- Body of a robot mower's drive wheel, between a steel hub and a soft tyre.
- Datum: the wheel's axis and the tyre's inner side face; z runs outward.
- Hub, to be enclosed: hexagon 17 mm across flats from z 9 to 28, then a 14 mm round nose to z 30. An 18 mm washer presses at z 30. The 12 mm shaft comes from the inner side.
- Tyre: thermoplastic elastomer, 42 mm wide, 194 mm across at the root of its lugs. It must not creep round or come off.
- Decorative cover: five hooks, 6.3 mm wide, at a radius of 48 mm (35° and every 72°), catch behind a face at z 26. Its edge stands at z 35, radius 85.6 to 88.
- Loads: 4.5 N m at peak; 96 N if one wheel carries the whole mower.
- Outdoors, 0 to 50 °C; 40,000 yearly.

The tyre decides the plastic: an elastomer can be moulded straight onto polypropylene, and 30% glass makes it stiff enough for a wheel. The hub lies in the mould as an insert, so nothing is pressed or screwed together.

The band under the tyre is 186 mm across and about 3.5 mm thick. Eight keys stand 1 mm out of it and stop the tyre creeping; at 4.5 N m each takes about 6 N. The band ends 2.5 mm inside each side face, so the tyre wraps its edges.

A 4 mm web lies from z 26 to 30. Its inner face is where the cover's hooks catch, through five slots. Ten ribs, 17 mm deep, stiffen it on the inside. Ten more, 5 mm deep, end at z 35 and carry the cover's edge.

A 24 mm boss encloses the hub and closes over both ends of the hexagon, so side loads can't push the hub out.

The model, in CadQuery:

```python
"""Wheel rim."""

from math import radians, tan
import cadquery as cq

TYRE_W = 42
RIM_R = 93
LUGS = 16
LUG_PHASE = 10.7
SPOKES = 5
HOOK_R = 48
HOOK_PHASE = 35
WEB_Z, RIB_TOP = (26, 30), 35
HUB_Z = (9, 30)
HUB_HEX = 17
HUB_NOSE = 14
HUB_LIP = 2


def slope(angle):
    return tan(radians(angle))


def drafted(x, length, width, z0, z1, count, phase, draft=1.0):
    """An outline at z0, drawn up or down to z1 and narrowing on the way."""
    return (
        cq.Workplane("XY", origin=(0, 0, z0))
        .polarArray(x, phase, 360, count)
        .rect(length, width)
        .extrude(z1 - z0, taper=draft)
    )


def turned(profile):
    """A section of (radius, z) points, revolved about an upright axis."""
    return cq.Workplane("XZ").polyline(profile).close().revolve(360, (0, 0, 0), (0, 1, 0))


RIM_FACE = [(RIM_R - 0.4, 2.5), (RIM_R, TYRE_W / 2), (RIM_R - 0.4, TYRE_W - 2.5)]


def tread_keys():
    bar = (RIM_R - 0.6, 3.2, 5, TYRE_W / 2)
    count, phase = LUGS // 2, LUG_PHASE + 90 / LUGS
    return drafted(*bar, TYRE_W - 5, count, phase).union(drafted(*bar, 5, count, phase))


def hub_blank():
    """The hub's outside: a hexagon, and a round nose for the wheel's washer."""
    hexagon = (
        cq.Workplane("XY", origin=(0, 0, HUB_Z[0]))
        .polygon(6, HUB_HEX, circumscribed=True)
        .extrude(HUB_Z[1] - HUB_LIP - HUB_Z[0])
        .edges("|Z")
        .fillet(1.5)
        .rotate((0, 0, 0), (0, 0, 1), 30)
    )
    nose = cq.Workplane("XY", origin=(0, 0, HUB_Z[0])).circle(HUB_NOSE / 2).extrude(HUB_Z[1] - HUB_Z[0])
    return hexagon.union(nose)


boss_z = HUB_Z[0] - HUB_LIP
boss_r = (HUB_HEX + 7) / 2
boss_h = WEB_Z[0] - boss_z
boss = cq.Solid.makeCone(boss_r, boss_r + boss_h * slope(0.75), boss_h, cq.Vector(0, 0, boss_z))

mouth_r = (HUB_NOSE + 1) / 2
mouth = cq.Solid.makeCone(mouth_r, mouth_r - HUB_LIP * slope(2), HUB_LIP, cq.Vector(0, 0, boss_z))

rim = (
    turned([(0, WEB_Z[0]), (RIM_R - 3.9, WEB_Z[0]), (RIM_R - 3.5, 2.5), *RIM_FACE, (RIM_R - 3.5, TYRE_W - 2.5), (RIM_R - 3.8, WEB_Z[1]), (0, WEB_Z[1])])
    .union(cq.Workplane(obj=boss))
    .union(drafted((RIM_R + 6) / 2, RIM_R - 10, 2.8, WEB_Z[0], HUB_Z[0], 2 * SPOKES, HOOK_PHASE + 18))
    .union(drafted((RIM_R + 18) / 2, RIM_R - 22, 2.6, WEB_Z[1], RIB_TOP, 2 * SPOKES, HOOK_PHASE + 18))
    .union(turned([(63.6, WEB_Z[0]), (64, 10), (66, 10), (66.4, WEB_Z[0])]))
    .union(tread_keys())
    .cut(hub_blank())
    .cut(cq.Workplane(obj=mouth))
    .cut(drafted(HOOK_R - 2.4, 5, 6.6, *WEB_Z, SPOKES, HOOK_PHASE, draft=0))
)

result = rim
```
